This is the lowest and widest tube of a telescopic lamp pole. Take its foot as the datum.

- **Below:** it stands on the 7.5 mm flange of a plug. The plug is 6.85 mm across, reaches 8 mm up inside and has a groove 2 mm wide and 0.375 mm deep, centred at 4 mm. The tube must hold to it for good.
- **Outside:** a socket with a 7.6 mm bore surrounds the first 17 mm.
- **Inside:** a 6.5 mm tube slides up and down. A spring sleeve sits on it from 1 to 21 mm above its foot and needs a smooth 6.9 mm bore. Closed, this inner tube lands on the plug.

The inner tube needs at least 95 mm of travel, must be guided closely at the top and must not pull out at 48 N. Bending at the socket reaches 400 N mm. The mouth may stand up to 155 mm high. The tube is visible, often handled and sometimes wet. 50,000 a year.

Hard-drawn 304 stainless tube comes polished and resists water and fingers. With a 6.9 mm bore and a 7.6 mm socket, a 0.3 mm wall gives 7.5 mm outside and 0.1 mm of play. Bending stress at the socket is 400 / 11.7 = 34 MPa.

The mouth does two jobs. Its last 2 mm are rolled in to a 6.53 mm bore, which guides the inner tube with 0.03 mm of play. The spring sleeve can't pass this neck, so it stops there.

The length is 140 mm. Less 8 mm of plug and 23 mm of overlap at full height, it leaves 109 mm of travel.

At the foot, a bead 2 mm wide is pressed 0.4 mm inward, centred 4 mm up, and reaches the floor of the plug's groove. The tube is cut to length and its mouth is rolled after the inner tube has gone in from the foot. The plug is crimped last.

The model, in FreeCAD:

```python
"""Tube 1. Tube n, of one wall throughout. Its mouth is necked to guide the next section; its foot is rolled in behind it or, on the lowest, beaded into the plug."""

import FreeCAD as App
import Part
from FreeCAD import Vector

PLUG_L = 9
PLUG_FLANGE = 1
CRIMP_W = 2
CRIMP_DEEP = 0.4
SECTION_D = {1: 7.5, 2: 6.5, 3: 5.6, 4: 4.7, 5: 3.8}
SECTION_L = {1: 140, 2: 136, 3: 140, 4: 144, 5: 153.5}  # for 200 to 660 mm of height
TUBE_WALL = {1: 0.3, 2: 0.25, 3: 0.25, 4: 0.25}  # aerial tube, hard drawn to 700 MPa and within 0.01
NECK_L, NECK_CONE, GUIDE_PLAY = 2, 0.3, 0.03  # necked mouth


def bore(n):
    return SECTION_D[n] - 2 * TUBE_WALL[n]


n = 1

r, neck, length = bore(n) / 2, (SECTION_D[n + 1] + GUIDE_PLAY) / 2, SECTION_L[n]
bead = [(r - deep, (PLUG_L - PLUG_FLANGE) / 2 + k * CRIMP_W / 4) for deep, k in ((0, -2), (CRIMP_DEEP, -1), (CRIMP_DEEP, 1), (0, 2))]
foot = [(r, 0), *bead]
inside = [*foot, (r, length - NECK_L), (neck, length - NECK_L + NECK_CONE), (neck, length)]
outside = [(x + TUBE_WALL[n], z) for x, z in inside]

profile = Part.makePolygon([Vector(x, 0, z) for x, z in [*outside, *inside[::-1], outside[0]]])
result = Part.Face(profile).revolve(Vector(0, 0, 0), Vector(0, 0, 1), 360)
Part.show(result)
```
